Close the front end of a sheet hood on top of a wire bonder, leaving a way for the lifting slide.

- Datum: the hood's centreline at its foot.
- Hood: 2 mm aluminium sheet, 320 mm wide and 84 mm high outside, upper corners of 32 mm radius.
- The lift's centre plane lies 37.5 mm to the right of the datum.
- Two brackets pass through the hood's front, each 10 mm thick, centred 60 mm either side of that plane. Their tops rise to 51.5 mm.
- Behind them rises the slide, 154 mm wide, its face 6 mm behind the hood's front edge. Its top reaches 58.5 mm.
- A fixed sheet cap, 164 mm wide, covers the slide from 1 mm behind the hood's front edge. Its underside lies at 63 mm.
- Gaps that close should stay at 25 mm or more where a finger reaches. Over the last 28.5 mm of lift the drive is held to 37 N and 10 mm/s.
- Visible cover, indoors, wiped with alcohol.
- 60 a year.

The plate repeats the hood's outside section, 320 × 84 mm with 32 mm corners, so it can be welded to the hood's edge and ground flush. It is laser-cut from 3 mm sheet of 5052, the hood's own kind of metal, which welds well and needs no tooling.

The window is open at the foot, 170 mm wide and centred on the lift, 37.5 mm off the hood's middle. That leaves 8 mm beside the slide and 20 mm beside the brackets. At 58 mm high it clears the brackets by 6.5 mm.

The 25 mm finger gap is **not met**. At the top of its lift the slide passes 6 mm behind the plate and ends 0.5 mm above the window's edge. A safe window would have to be 83.5 mm high, but the hood's own ceiling is at 82 mm, and the cap over the slide is lower still, at 63 mm. It leaves 4.5 mm above the slide, however high the window is. The drive's limit of 37 N softens the pinch but doesn't remove it. So a warning sign for crushed hands (ISO 7010 W024) is stuck on the plate to the left of the window, after the hood is painted. It has to be at least 25 mm high; a triangle of 50 mm side stands 43 mm high, and fits the 112.5 mm of plate there. It is a polyester label under a clear polyester film, which withstands the alcohol. The manual must name the danger too, and tell the user to keep fingers off the slide's top and out of the window while the slide lifts.

The 26 mm strip above the window takes those 37 N at about 5 MPa (37 × 170 / 4 / 338 mm³).

CAD program (FreeCAD, mm):

```python
"""Hood front."""

import FreeCAD as App
import Part
from FreeCAD import Vector

CORNER_R = 32
PANEL = 3
FASCIA_X = -37.5
FASCIA_W = 320
HOOD_H = 84
HOOD_WINDOW = (170, 58)


def end_plate(width, bottom, top, radius, middle=0):
    """A plate in (x, z), PANEL thick, with its two top corners rounded."""
    box = Part.makeBox(width, PANEL, top - bottom, Vector(middle - width / 2, 0, bottom))
    corners = [
        e for e in box.Edges
        if abs(e.CenterOfMass.z - top) < 1e-6 and abs(e.CenterOfMass.y - PANEL / 2) < 1e-6
    ]
    return box.makeFillet(radius, corners)


# The warning sign is a label, stuck on the front (y = 0) after painting, with its middle at x = -104, z = 42
plate = end_plate(FASCIA_W, 0, HOOD_H, CORNER_R)
window = end_plate(HOOD_WINDOW[0], -20, HOOD_WINDOW[1], 12, -FASCIA_X)

result = plate.cut(window)
Part.show(result)
```
